This wall closes the back of a post driver's engine bay and carries the hinges of its hood. We build 120 a year.

Datum: machine centreline, deck top and the wall's rear face; x to the right.

- Hood outline: x from -490 to 645, top at 1,023. From 558 up, its left side leans inward at 30° from vertical.
- Hinges at x = -150 and 510 on top, each with two M6 bolts 110 apart, 29 behind the wall.
- Two ribs behind the wall, at x = -150 and 595, take the open hood's 280 N m down to the deck. Under each are four M10 bolts, 56 x 64 apart, centred 60 behind the wall.
- Hose and cable grommets, for 50 mm holes: (-330, 488), (200, 388), (-345, 338). For an 80 mm hole: (-360, 238).
- Hot exhaust pipe, Ø50, at (330, 548).

Since the ribs take the hood's moment, the wall can be sheet: 3 mm S235, laser cut, folded and painted.

Both folds run backward, out of the engine bay. At the bottom a 120 mm foot lies on the deck and carries the eight M10 holes. At the top a 50 mm flange takes the hinge bolts and stiffens the edge between the ribs. The inside radius is 3 mm at both.

The upper left corner is cut along the hood's lean to 25 mm below the top, and up to there the closed hood covers the wall. The flange starts where that slope ends, at x = -236. From there the wall's edge runs straight up, so its top corner stands 14 mm out past the hood. The hood ends 4 mm in front of the wall, so the two don't touch.

All openings are cut with the outline. The grommet holes are 50 and 80 mm. The exhaust hole is Ø70, which leaves 10 mm of air round the hot pipe and lets it move as it warms.

The part in OpenSCAD (millimetres):

```openscad
// Firewall. The deck top is at z = 212 and the wall's rear face at y = -495; y runs backward, and x = 0 is the machine's centreline.

$fn = 96;
eps = 0.1;

CLEAR = [[4, 4.5], [6, 6.6], [8, 9], [10, 11], [12, 13.5], [16, 17.5], [20, 22]];
DECK_TOP = 212;
ENGINE = [-190, -850, 450];  // middle of the pump face
PUMP_PORT = 170;
EXHAUST_X = 330;
EXHAUST_Z = 760;
PIPE_D = 50;
HOOD_LEFT = -490;
HOOD_RIGHT = 645;
HOOD_BACK = -502;
HOOD_TOP = 1235;
SHOULDER_Z = 770;
SHOULDER_ANGLE = 30;
WALL_T = 3;
WALL_BEND = 3;  // inner radius of the folds
WALL_FLANGE = 50;
WALL_FOOT = 120;
WALL_RIB_XS = [-150, 595];
WALL_Y = HOOD_BACK + 7;
WALL_PADS = [for (x = WALL_RIB_XS) [x, WALL_Y + WALL_FOOT / 2]];
PAD_HOLES = [for (x = [-28, 28], y = [-32, 32]) [x, y]];
HINGE_XS = [-150, 510];
HINGE_Y = WALL_Y - WALL_T;
HINGE_HOLES = [[-55, 32], [55, 32]];
GROMMET_HOLE = 50;
WALL_GROMMETS = [[-330, 700], [200, 600], [-345, 550]];
SUCTION_HOLE = 80;
SUCTION_AT = [ENGINE[0] - PUMP_PORT, ENGINE[2]];

function shoulder_x(z) = HOOD_LEFT + (z - SHOULDER_Z) * tan(SHOULDER_ANGLE);

// A hole that starts at the origin and runs down z.
module bore(d, depth) {
    translate([0, 0, -depth - eps])
        cylinder(d = d, h = depth + 2 * eps);
}

// The area within the folds at radius r, from the wall to y = end.
module fold_area(r, end) {
    low = DECK_TOP + WALL_T + WALL_BEND;
    high = HOOD_TOP - WALL_T - WALL_BEND;
    hull() {
        for (z = [low, high])
            translate([WALL_Y + WALL_BEND, z])
                circle(r);
        translate([end - 1, low - r])
            square([1, high - low + 2 * r]);
    }
}

// The section of the folded sheet, y across and z up.
module section() {
    difference() {
        fold_area(WALL_BEND + WALL_T, WALL_Y + WALL_FOOT);
        fold_area(WALL_BEND, WALL_Y + WALL_FOOT + eps);
        // the top flange is shorter than the foot
        translate([WALL_Y + WALL_FLANGE, HOOD_TOP - WALL_FLANGE])
            square([WALL_FOOT, 2 * WALL_FLANGE]);
    }
}

// The shoulder and the openings, x across and z up.
module openings() {
    polygon([
        [HOOD_LEFT, SHOULDER_Z],
        [shoulder_x(HOOD_TOP - 25), HOOD_TOP - 25],
        [shoulder_x(HOOD_TOP - 25), HOOD_TOP + eps],
        [HOOD_LEFT - eps, HOOD_TOP + eps],
        [HOOD_LEFT - eps, SHOULDER_Z]
    ]);
    for (p = WALL_GROMMETS)
        translate(p)
            circle(d = GROMMET_HOLE);
    translate(SUCTION_AT)
        circle(d = SUCTION_HOLE);
    translate([EXHAUST_X, EXHAUST_Z])
        circle(PIPE_D / 2 + 10);
}

module wall() {
    difference() {
        translate([HOOD_LEFT, 0, 0])
            rotate([90, 0, 90])
                linear_extrude(HOOD_RIGHT - HOOD_LEFT)
                    section();

        rotate([90, 0, 0])
            linear_extrude(-HOOD_BACK)
                openings();

        for (pad = WALL_PADS, hole = PAD_HOLES)
            translate([pad[0] + hole[0], pad[1] + hole[1], DECK_TOP + WALL_T])
                bore(lookup(10, CLEAR), WALL_T);

        for (middle = HINGE_XS, hole = HINGE_HOLES)
            translate([middle + hole[0], HINGE_Y + hole[1], HOOD_TOP])
                bore(lookup(6, CLEAR), WALL_T);
    }
}

wall();
```
